Behind the head panel of a doll's bed, this piece keeps a canopy rod upright, stops it from turning and lets it be lifted straight out by hand; 10,000 are needed a year. The rod is 6 mm wire that lies against the back of the 9 mm thick panel, and its foot is a hairpin: the upright on the bed's centreline, a loop of 15 mm outer radius whose lowest point is 23 mm above the panel's lower edge, and a second leg 24 mm to the side that rises 100 mm and leans out by 0.9 mm as fitted; free, it stands 2° further open, so it springs against the pocket's side. A veil hangs 23 mm behind the panel within 50 mm of the centreline, and a child may pull the rod's end, 621 mm above the panel's lower edge and 272 mm from the upright toward the bed's foot, with 66.8 N down or any way level.

A pocket closed by the panel itself does the whole job: its floor carries the rod, its sides keep the hairpin from leaning, its back and the panel stop it from turning, and its open top lets the rod out. It is 30.9 mm wide and 6.2 mm deep, the hairpin's own width and 0.2 mm over the wire. At 120 mm long it covers the whole second leg.

The block is beech strip, 66 × 19 mm and 130 mm long. The 19 mm leaves 12.8 mm of wood behind the pocket and still clears the veil. 

Four 3.5 × 25 mm screws come through the panel from inside the bed and enter the block by 16.5 mm. Their 2.7 mm pilots stand 44 × 64 mm apart, 5 mm clear of the pocket. Pulled away from the panel, the rod loads the pocket's top edge with 66.8 × 598 / 120 = 333 N, mostly on the upper pair. Pulled sideways, the rod tries to turn the hairpin and loads the pocket's back harder, with 66.8 × 272 / 24 = 757 N. The four screws share it, and each has 12 mm of full thread in the beech, which draws out only at about 1.8 kN.

The pocket's lower corners have a 12 mm radius, so a router cuts it in the same set-up as the drilling.

CAD program (CadQuery, mm):

```python
"""Rod holder. It lies on the head panel at z = 0; the pocket is open toward +y, which is up.

The origin is 78 mm above the panel's lower edge and 12.4 mm from the bed's centreline, toward the hairpin's second leg.
LOOP_Z and HOLDER_Z are heights above the floor; the panel's lower edge is at 157.
"""

import math
import cadquery as cq

POST_R = 3
PILOT_D = 2.7
ROD_D, ROD_BEND = 6, 12
LOOP_Z = 195
LEG_L = 100
LEG_SPLAY = 0.5
HOLDER_W, HOLDER_L, HOLDER_T, HOLDER_Z = 66, 130, 19, 235
POCKET_W, POCKET_DEPTH = 2 * ROD_BEND + ROD_D + LEG_L * math.sin(math.radians(LEG_SPLAY)), ROD_D + 0.2
POCKET_END = LOOP_Z - ROD_BEND - ROD_D / 2 - HOLDER_Z
HOLDER_SCREWS = (44, 64)

pocket = (
    cq.Workplane("XY")
    .box(POCKET_W, 2 * HOLDER_L, POCKET_DEPTH, centered=(True, True, False))
    .edges("|Z")
    .fillet(ROD_BEND)
    .translate((0, POCKET_END + HOLDER_L, 0))
)

holder = (
    cq.Workplane("XY")
    .box(HOLDER_W, HOLDER_L, HOLDER_T, centered=(True, True, False))
    .edges("|Y")
    .fillet(POST_R)
    .cut(pocket)
    .faces(">Z")
    .workplane(origin=(0, 0, 0))
    .rarray(*HOLDER_SCREWS, 2, 2)
    .hole(PILOT_D)
)

result = holder
```
